Two hollow pistons in line have to be pulled together against a steel block, from the rear, through one row of 5.3 mm holes. Measure forward from the rear piston's back face.

- The seat there is a 90 degree countersink, 11 mm wide at the face, running into a 7.4 mm bore that ends at 4.6 mm. An O-ring, 5 x 1.5, lies at the bottom of that bore and has to seal round whatever passes.
- The block's M5 thread runs from 111.3 to 121.5 mm; a cross pin lies just beyond.
- At the end of the stroke a plug comes within 1 mm of the back face, so nothing may stand out.

Air at up to 7 bar pulls with 752 N, reversing every cycle. 300 a year are needed.

The O-ring needs a smooth 5 mm shank, so only the last 14 mm are threaded. The screw is 120 mm long: its tip stops 1.5 mm before the block's thread ends. The ring in its 7.4 mm bore leaves an opening of only 4.4 mm, and a square edge 5 mm across would cut it. So the tip has a chamfer of 0.5 mm at 45 degrees, down to 4 mm, which also helps it into the block's thread; 8.2 mm of full thread engage, over one and a half diameters. The ring is greased, not the thread, which is pushed through it without turning until the tip stands out 9 mm in front of the pistons. There it is wiped clean with solvent before the block goes on, because threadlocker has to hold it in the block against the reversing load.

A countersunk head, 10 mm across, sits flush with the piston's back face and centres itself on the 90 degree seat. The cone ends 3 mm down, which leaves 1.6 mm above the bottom of the bore for the 1.5 mm ring. The head is shallow, so its socket is for a 3 mm key and only 2 mm deep; it has to be tightened with a sound key.

At 752 N the M5 thread's 14.2 mm² carries at most 53 MPa on top of the tightening, and less as long as the pistons stay pressed together. I use 42CrMo4 bought tempered, so there is no hardening to bend such a slender part. It is turned a stretch at a time, each close to the collet, and the socket is broached.

The part in build123d (millimetres):

```python
"""Long screw. A countersunk socket screw with a plain shank for its seal. Origin: the middle of its top face."""

from build123d import *

M5 = 5
LONG_SCREW_L = 120
LONG_SCREW_HEAD_D = 10
LONG_SCREW_SEAT_D = 11
LONG_SCREW_KEY, LONG_SCREW_SOCKET = 3, 2
LEAD = 0.5  # chamfer of the tip, which has to pass the O-ring unharmed


def half_section(*points):
    """A closed outline of (radius, z), to be revolved about z."""
    with BuildSketch(Plane.XZ) as outline:
        with BuildLine():
            Polyline(*points, close=True)
        make_face()
    return outline.sketch


head, seat, shank = LONG_SCREW_HEAD_D / 2, LONG_SCREW_SEAT_D / 2, M5 / 2
with BuildPart() as screw:
    revolve(half_section((0, 0), (head, 0), (head, head - seat), (shank, shank - seat), (shank, LEAD - LONG_SCREW_L), (shank - LEAD, -LONG_SCREW_L), (0, -LONG_SCREW_L)), Axis.Z)
    with BuildSketch():
        RegularPolygon(LONG_SCREW_KEY / 2, 6, major_radius=False)
    extrude(amount=-LONG_SCREW_SOCKET, mode=Mode.SUBTRACT)

result = screw.part
```
